A hand clamp needs a tension member between a plastic T bar inside a track and a standard M6 nut inside a knob. Take the bar's clamping face as datum, with outward positive. The bar, 19 x 9.5 mm, reaches back to -5 mm and is moulded round this part. A fork lies from 2.5 to 5 mm; its slot is 6.8 mm wide, with a 6.3 mm throat that must keep the part in. The nut sits from 8.5 to 13.7 mm when tight, and the knob's outer face is at 18.5 mm, which the part may not pass. The knob must back off 3 mm with its nut still fully engaged. The pull reaches 410 N at a hand torque of 0.8 N·m. Users must see from the knob's face which way the bar lies. The clamp works indoors, in air that may be humid, and 80,000 are made a year.

Under 410 N an M6 thread sees about 20 MPa, so soft cold-heading steel is ample. At 80,000 a year, heading and thread rolling waste far less metal than turning; zinc plating covers humid air.

The head is 14 mm in diameter between flats of 7 mm, and 2.4 mm thick. It fits inside the narrow bar, can't turn in it, and presses on the plastic with only 7 MPa (410 N on 61 mm²).

The plain shoulder is 6.5 mm in diameter: it runs freely in the 6.8 mm slot but has to snap through the 6.3 mm throat. It ends 0.7 mm beyond the fork. A 30 degree cone leads down to the 5.35 mm rolling blank, and the thread starts clear of it.

The 10.5 mm of thread ends 17.7 mm from the datum. Less the 0.6 mm chamfer, that leaves 3.4 mm of back-off and keeps the tip below the knob's face. A slot across the tip, in line with the head, shows the bar's direction.

CAD program (CadQuery, mm):

```python
"""Stud. Back of the head on z = 0, shank along +z. The datum, the bar's clamping face, is at z = 3.7."""

import cadquery as cq
from math import radians, tan

THREAD_D, PITCH, STUD_L, THREAD_L, TIP_CHAMFER = 6, 1, 19, 10.5, 0.6
SHOULDER_D, SHOULDER_L = 6.5, 7  # plain where it lies in the fork
STUD_HEAD_D, STUD_HEAD_H, STUD_FLATS, STUD_R = 14, 2.4, 7, 0.2  # buried head
MARK_W, MARK_H = 1.2, 1.5  # slot in the tip
BLANK_D, DIE_ANGLE = THREAD_D - 0.65 * PITCH, 30  # the shank before rolling, and its cone at the shoulder
STUD_TIP, SHOULDER_END = STUD_HEAD_H + STUD_L, STUD_HEAD_H + SHOULDER_L
CONE_END = SHOULDER_END + (SHOULDER_D - BLANK_D) / 2 / tan(radians(DIE_ANGLE))

head = (
    cq.Workplane("XY")
    .circle(STUD_HEAD_D / 2)
    .extrude(STUD_HEAD_H)
    .intersect(cq.Workplane("XY").rect(STUD_HEAD_D, STUD_FLATS).extrude(STUD_HEAD_H))
)

# The thread runs out before the shoulder's cone, which the rolling dies must clear
shank = (
    cq.Workplane("XZ")
    .polyline([
        (0, STUD_HEAD_H),
        (SHOULDER_D / 2, STUD_HEAD_H),
        (SHOULDER_D / 2, SHOULDER_END),
        (BLANK_D / 2, CONE_END),
        (THREAD_D / 2, STUD_TIP - THREAD_L),
        (THREAD_D / 2, STUD_TIP - TIP_CHAMFER),
        (THREAD_D / 2 - TIP_CHAMFER, STUD_TIP),
        (0, STUD_TIP),
    ])
    .close()
    .revolve(360, (0, 0, 0), (0, 1, 0))
)

stud = (
    head.union(shank)
    .edges(cq.selectors.NearestToPointSelector((0, 0, STUD_HEAD_H)))
    .fillet(STUD_R)
)

# The slot lies in line with the head, and shows whether the bar is across the track
slot = (
    cq.Workplane("XY", origin=(0, 0, STUD_TIP))
    .rect(SHOULDER_D, MARK_W)
    .extrude(-MARK_H)
)

result = stud.cut(slot)
```
